- Job: carry a motor's rotor and drive a strain wave gear, with a cable tube through the middle.
- Places are measured from the front end.
- Flexible ball bearing, bore 35.5, from 1.5 to 8.7; it must be sprung oval by 0.28 mm each way and kept from creeping.
- Seal lip on 35 mm, within 10 to 14. Bearing 30 × 42 × 7 from 15; bearing 25 × 32 × 4 from 33.
- Aluminium rotor hub, bore 27, pressed on between those bearings, from 22 to 31.5.
- Encoder nut M24 × 0.75 at the rear, ending near 43, centred on the 25 mm journal.
- Inside: tube 19 mm, with a 22 mm sleeve back to 5.5 and a cone to 6.5. A 22 × 28 × 4 seal sits in the front end and turns with the shaft.
- 2.7 N·m peak, 3,890 rpm, grease in front. 1,500 a year.

Torque is no issue at 2.7 N·m; the bearings and the tube set nearly every diameter. What matters is that the oval runs true to the journals. So cam and shaft are one piece of 42CrMo4: turned in one chucking, journals ground, and the cam then milled true to them. The 35 mm seal track is hardened and ground, as its lip rubs at 7 m/s.

The cam is an ellipse with half axes of 18.035 and 17.475 mm, which is the bearing's bore with a slight grip, plus and minus 0.28. A 38 mm collar stops the bearing at the rear, and a groove 34 mm across takes a retaining ring in front. Under that groove 3 mm of wall remains over the seal's seat.

Behind the cam the seats only step down, 35, 30, 27 and 25, so both ball bearings, the hub and the nut go on from the rear. The hub's seat is 27.06 mm for a press fit.

The bore is 20 mm, 0.5 mm clear of the tube, and widens to 25 mm in front, round the sleeve.

The model, in CadQuery:

```python
"""Motor shaft. Hollow shaft with the wave generator's elliptical cam at its front.

Z runs to the rear, and the front end lies at z = 5: take 5 off any z to get the place from the front end.
"""

import cadquery as cq

FLANGE_BACK = 3.5
EDGE = 0.3  # broken edge
LEAD = 0.5  # lead-in of a seat
GRIP = 0.01  # interference under a bearing
FLANGE_PILOT_END = FLANGE_BACK + 1
WAVE = 0.28  # how far the cam lifts the teeth at the balls
FLEX_FRONT = FLANGE_PILOT_END + 0.5
CAM_D = 35.5
CAM_FRONT = FLEX_FRONT
WAVE_BEARING_Z = CAM_FRONT + 1.5
WAVE_BEARING_W = 7.2
CAM_BACK = WAVE_BEARING_Z + WAVE_BEARING_W
CAM_GROOVE_D = 34
CAM_GROOVE_W = 0.75
FRONT_BEARING = (30, 42, 7)  # ISO 15, 6806
REAR_BEARING = (25, 32, 4)  # ISO 15, 6705
SHAFT_SEAL = (35, 42, 4)
TUBE_SEAL = (22, 28, 4)
FRONT_BEARING_Z = 20
REAR_BEARING_Z = 38
SNAP_RING_Z = FRONT_BEARING_Z + FRONT_BEARING[2]
WASHER_Z = REAR_BEARING_Z + REAR_BEARING[2]
SHAFT_BORE = 20
SHAFT_RECESS_D = 25
SHAFT_RECESS_BACK = FRONT_BEARING_Z - 1
SHAFT_COLLAR_D = 38
SHAFT_COLLAR_BACK = CAM_BACK + 0.8
SHAFT_RELIEF_Z = WASHER_Z + 1.5
SHAFT_RELIEF_D = 22.9
SHAFT_END = 47.6
SHAFT_THREAD = (24, 0.75, SHAFT_RELIEF_Z + 1.2, SHAFT_END)
ABUTMENT_D = 33  # bears on the front bearing's inner ring
HUB_SEAT_D = 27
HUB_GRIP = 0.06  # 0.035 at 100 C


def section(corners):
    """Half section of a round piece, with its chamfers and radii."""
    points = [(d / 2, z) for d, z, *_ in corners]
    half = cq.Sketch().polygon(points + points[:1])
    for d, z, *size in corners:
        if size:
            corner = half.reset().vertices(cq.selectors.NearestToPointSelector((d / 2, z, 0)))
            half = corner.chamfer(size[0]) if size[0] > 0 else corner.fillet(-size[0])
    return half.reset()


SHAFT_SECTION = [
    (TUBE_SEAL[1], CAM_FRONT, EDGE), (SHAFT_COLLAR_D, CAM_FRONT), (SHAFT_COLLAR_D, SHAFT_COLLAR_BACK, EDGE), (SHAFT_SEAL[0], SHAFT_COLLAR_BACK, -LEAD),
    (SHAFT_SEAL[0], FRONT_BEARING_Z - 1.5), (ABUTMENT_D, FRONT_BEARING_Z), (FRONT_BEARING[0] + GRIP, FRONT_BEARING_Z),
    (FRONT_BEARING[0] + GRIP, SNAP_RING_Z - EDGE, EDGE), (HUB_SEAT_D + HUB_GRIP, SNAP_RING_Z - EDGE), (HUB_SEAT_D + HUB_GRIP, REAR_BEARING_Z, EDGE),
    (REAR_BEARING[0] + GRIP, REAR_BEARING_Z), (REAR_BEARING[0] + GRIP, SHAFT_RELIEF_Z, EDGE), (SHAFT_RELIEF_D, SHAFT_RELIEF_Z), (SHAFT_RELIEF_D, SHAFT_THREAD[2]),
    (SHAFT_THREAD[0], SHAFT_THREAD[2]), (SHAFT_THREAD[0], SHAFT_END, LEAD), (SHAFT_BORE, SHAFT_END), (SHAFT_BORE, SHAFT_RECESS_BACK, LEAD),
    (SHAFT_RECESS_D, SHAFT_RECESS_BACK, -LEAD), (SHAFT_RECESS_D, CAM_FRONT + TUBE_SEAL[2]), (TUBE_SEAL[1], CAM_FRONT + TUBE_SEAL[2])]


def oval(d):
    """Half axes of a circle of diameter d that the cam has sprung oval."""
    return d / 2 + WAVE, d / 2 - WAVE


around_cam = (
    cq.Workplane("XY", origin=(0, 0, CAM_FRONT))
    .circle(SHAFT_COLLAR_D)
    .ellipse(*oval(CAM_D + GRIP))
    .extrude(CAM_BACK - CAM_FRONT)
)
cam_groove = (
    cq.Workplane("XY", origin=(0, 0, WAVE_BEARING_Z))
    .circle(SHAFT_COLLAR_D / 2)
    .circle(CAM_GROOVE_D / 2)
    .extrude(-CAM_GROOVE_W)
)

shaft = (
    cq.Workplane("XZ")
    .placeSketch(section(SHAFT_SECTION))
    .revolve(360, (0, 0, 0), (0, 1, 0))
    .cut(around_cam)
    .edges("%ELLIPSE").edges("<Z").chamfer(EDGE)
    .cut(cam_groove)
)

result = shaft
```
